Thirteen steel frames, 1.5 mm thick, lie in a carrier's wall in slots 6 mm high at 10 mm pitch, the lowest at height 33. This slide blocks every slot when down and frees them when raised 5.1 mm.

- Guide: an upright T-slot across the ribs, 14 mm wide and 2 mm deep, behind a channel 10 mm wide. From the T-slot's floor (the depth datum) to the rib tips is 8.5 mm. The T-slot keeps its full width down to height 16.5, where its 6.5 mm corners begin; the channel ends at 4.5. From height 16 down, an opening 14 mm wide in the wall's outer face cuts through to depth 3: the T-slot drains there, and a fingertip can lift the slide. The slot bottoms, at depth 2, slope down to 1.5 over 5 mm at the T-slot's edges, so that a frame's corner rides out of it.
- A lever lifts the slide's lower end to height 13. Let down on the carrier's rail, it is also the slide's lower stop.
- The floor plate, heights 17.5 to 21.5, reaches to depth 2.5. Its underside is the upper stop.
- Return spring: 4.5 mm outside, at depth 5. Its upper seat is at height 179.5, and it needs 10 mm when the slide is up. The cover is at 178.5.
- A frame may push forward with 13 N. A frame pushed in by hand from the front must pass; one moving out must not.
- Washed, no grease, must drain. 1,500 a year.

One milled strip of 6061-T6 carries all thirteen teeth. It is hard anodised and PTFE coated to slide dry. Its back, 1.7 mm thick and 13.7 mm wide, runs in the T-slot with 0.3 mm of play. The 9.4 mm teeth have more room in the channel, so they never catch on a rib.

Teeth 3.9 mm high hide level with the 4 mm ribs when raised. Dropped 5.1 mm, each leaves 0.9 mm below and 1.2 mm above, so a 1.5 mm frame passes neither way. The rear face is square. Under the front a ramp rises 2 mm over 6 mm, and an entering frame lifts the slide with it. The frame must slide in on the ribs: carried more than 1.4 mm above them, it meets the tooth's blunt front. While it passes, the slide is up by 0.6 mm and holds no other frame, so the carrier must stand level when it is filled by hand. This misses the need that no frame moving out may pass, and no tooth shape on one rigid slide cures it: the lift that lets one frame under its tooth lets the others under theirs. The lead engineer must choose: accept filling on a level stand, for which this strip is drawn, or replace it with thirteen separately sprung teeth, with more parts to make, wash and drain.

Above the 4.5 mm foot only the thin back remains, so the floor plate fits in the gap and stops the foot at full lift.

The head holds the spring in a pocket 4.7 mm wide and 4.5 mm deep, drained by a 1.5 mm hole.

CAD program (build123d, mm):

```python
"""Lock comb. Lies on its back: x to the front, y is the height when open, the teeth point along z.

z = 0 is its back, 0.15 off the T-slot's floor. INNER, RIB_TIP, COMB_BACK and SPRING_X are measured from the carrier's middle.
"""

from math import radians, tan
from build123d import *

WIDTH = 389
HALF = WIDTH / 2
SIDE_T, WALL = 10, 3.5
SLOTS, PITCH, FIRST_SLOT, SLOT_W = 13, 10, 33, 6
SHELVES = [FIRST_SLOT + k * PITCH for k in range(SLOTS)]
RIBS_TOP = FIRST_SLOT + SLOTS * PITCH
INNER, RIB_TIP = HALF - WALL, HALF - SIDE_T
FLOOR_Z = 17.5
PORT_Z = -2  # height of the load port, whose pin raises the lever; the lever's top follows from it
APEX_Z = PORT_Z + 14.5
LEVER_TOP = APEX_Z + 0.5
CHANNEL_W = 10
T_SLOT_W = 14
T_SLOT_T = 2
EASE_DEPTH = 0.5
COMB_PLAY, WING_Z, HEAD_Z, COMB_TOP = 0.15, 24, 167.5, 174
WING_BEVEL = 30  # degrees; takes the wings' edges down to the foot of the slopes in the slot bottoms
TOOTH_SUNK = 0.1  # the foot stops under the floor's edge, so the floor's flex cannot lift a tooth above its rib
TOOTH_GAP = SLOT_W + TOOTH_SUNK  # open, no tooth stands in a slot; locked, each leaves 0.9 under it and 1.2 over it
RAMP_L, RAMP_H = 6, 2  # under a tooth's front only: a frame going in lifts the locked comb, one coming out meets a square face
COMB_BACK = INNER + T_SLOT_T - COMB_PLAY
COMB_T, SPINE_T = COMB_BACK - RIB_TIP - COMB_PLAY, T_SLOT_T - 2 * COMB_PLAY
COMB_W, WING_W = CHANNEL_W - 4 * COMB_PLAY, T_SLOT_W - 2 * COMB_PLAY  # the wings guide, so no tooth catches on a rib
SPRING_X = 188
SPRING_BORE = 4.7
SPRING_POCKET = 4.5
VENT_D, VENT_Z = 1.5, 170  # drains the spring's pocket


def span(xs, ys, zs):
    """A box between two values of each coordinate."""
    with BuildPart() as box:
        with Locations([tuple(sum(ends) / 2 for ends in (xs, ys, zs))]):
            Box(*(abs(b - a) for a, b in (xs, ys, zs)))
    return box.part


def outline(*corners):
    """A face through corners (x, y) or (x, y, radius), anticlockwise."""
    with BuildSketch() as face:
        Polygon(*(c[:2] for c in corners), align=None)
        for x, y, radius in (c for c in corners if len(c) == 3):
            fillet(face.vertices().sort_by_distance((x, y))[0], radius)
    return face.sketch


def comb_outline():
    edge = [(COMB_W / 2, LEVER_TOP), (COMB_W / 2, WING_Z - (WING_W - COMB_W) / 2, 4), (WING_W / 2, WING_Z), (WING_W / 2, COMB_TOP)]
    return outline(*edge, *((-x, *rest) for x, *rest in edge[::-1]))


half, bevel = COMB_W / 2, EASE_DEPTH / tan(radians(WING_BEVEL))
gap = [(-half, 0), (half, 0), (half, TOOTH_GAP + RAMP_H), (half - RAMP_L, TOOTH_GAP), (-half, TOOTH_GAP)]
with BuildPart() as comb:
    extrude(comb_outline(), SPINE_T)
    with BuildSketch(Plane.XZ):
        with Locations([(s * WING_W / 2, SPINE_T) for s in (-1, 1)]):
            Polygon((-bevel, 0), (0, -EASE_DEPTH), (bevel, 0), align=None)
    extrude(amount=-COMB_TOP, mode=Mode.SUBTRACT)
    with BuildSketch():
        with Locations((0, (LEVER_TOP + COMB_TOP) / 2)):
            Rectangle(COMB_W, COMB_TOP - LEVER_TOP)
        with Locations([(0, z - TOOTH_SUNK) for z in SHELVES]):
            Polygon(*gap, align=None, mode=Mode.SUBTRACT)
    extrude(amount=COMB_T)
    for heights in ((FLOOR_Z, FIRST_SLOT), (RIBS_TOP - TOOTH_SUNK, HEAD_Z)):  # over the foot and under the head
        add(span((-half, half), heights, (SPINE_T, COMB_T)), mode=Mode.SUBTRACT)
    with Locations(Location((0, COMB_TOP, COMB_BACK - SPRING_X), (-90, 0, 0))):
        Hole(SPRING_BORE / 2, SPRING_POCKET)
    with Locations((0, VENT_Z, COMB_T)):
        Hole(VENT_D / 2, SPRING_BORE / 2)

result = comb.part
```
